A drone's payload latch is held shut by a small roller at the tip of a servo's arm. The roller rests on a plastic hook and must roll off it under load.

Datum: the low swelling on the arm's face that the roller runs against, measuring along the roller's axis.

- It turns on a 1.7 mm self-tapping screw, threaded up to its head. The head is 2.5 mm across and must pass over the hook; its depth is set at assembly.
- The hook's seat runs from 0.5 to 5.7 mm, and the roller must cover it.
- The hook's ridge passes 1.3 mm from the screw's axis, and the roller should just reach it.
- Radial load: up to 18 N, with a few millimetres of rolling at each release.
- Outdoors, dry, up to 60 °C, no upkeep.
- Needed: 300 a year.

A bare screw would drag its thread across the plastic hook, so a plain sleeve turns on it. The ridge's 1.3 mm alone would give an outside diameter of 2.6 mm, but that leaves out the play in the bore. Under load the sleeve shifts 0.05 mm on the screw, so at 2.6 mm its running side would lie only 1.25 mm from the screw's axis: 0.05 mm short of the ridge and level with the 2.5 mm screw head, which would rub on the hook. The outside diameter is therefore 2.7 mm; the sleeve reaches the ridge under load, and the head clears the hook by 0.05 mm.

The bore is 1.8 mm, 0.1 mm over the thread. That leaves a wall of 0.45 mm, running on thread crests. Brass bears this and runs on steel without grease; a plastic wall so thin would soon be cut by the thread.

At 6 mm long, the sleeve covers the whole seat even when it shifts by its 0.1 mm of end play at each side.

Free-cutting C360 bar is faced, drilled, turned and parted off in one set-up, so bore and outside run true to each other. The outer edges have 0.1 mm chamfers so they don't scrape the hook, and tumbling takes off the burrs.

CAD program (CadQuery, mm):

```python
"""Roller, the same both ways; z = 0 is its end at the screw's head, 6.1 mm from the datum."""

import cadquery as cq

ROLLER_D, ROLLER_L, ROLLER_CHAMFER = 2.7, 6, 0.1  # under load it runs 1.3 from the screw's axis, as the bore's play is taken up
ROLLER_BORE = 1.8

result = (
    cq.Workplane("XY")
    .circle(ROLLER_D / 2)
    .extrude(ROLLER_L)
    .edges("%CIRCLE")
    .chamfer(ROLLER_CHAMFER)
    .faces(">Z")
    .workplane()
    .hole(ROLLER_BORE)
)
```
